Camera operators steer a pan and tilt head by two bars that reach back from it. This is the bar itself.

Lengths are from the floor of its socket.

- Socket: in a stainless steel knuckle, 22.5 mm bore, 15 mm deep. The joint is permanent.
- A zoom control clamps on 175 mm out; its clamp is made for a 22.2 mm bar.
- A rubber grip slides over the outer end, which gets a plug.
- The end must be at least 380 mm out, for a relaxed arm behind the camera.
- A person may push or lean on the end with 250 N; it must not stay bent.
- Handled daily, wiped with cleaners.
- 80 a year.

The zoom control's clamp fixes the outside at 22.2 mm, so strength has to come from wall and material. A tube 430 mm long ends 50 mm beyond the least reach. Pushed with 250 N, it bends most at the socket's mouth, 415 mm from the hand: 104 N m. With a 3 mm wall the section modulus is 772 mm³, so the stress is 134 N/mm². Stainless 304 yields near 205 N/mm², so the bar springs back; its end moves by less than 4 mm.

Stainless steel also welds to the knuckle, and bears sweat and cleaners.

The bar needs no bend, hole or thread. It is sawn from stock tube and welded into the socket, which leaves 0.14 mm all round. The open end takes a push-in plug, and the grip is glued on over the plain outside.

The part in CadQuery (millimetres):

```python
"""Pan bar."""

import cadquery as cq

PAN_BAR_D = 22.225
PAN_BAR_L = 430
PAN_BAR_WALL = 3

d = PAN_BAR_D
wall = PAN_BAR_WALL
length = PAN_BAR_L

result = cq.Workplane("XY").circle(d / 2).circle(d / 2 - wall).extrude(length)
```
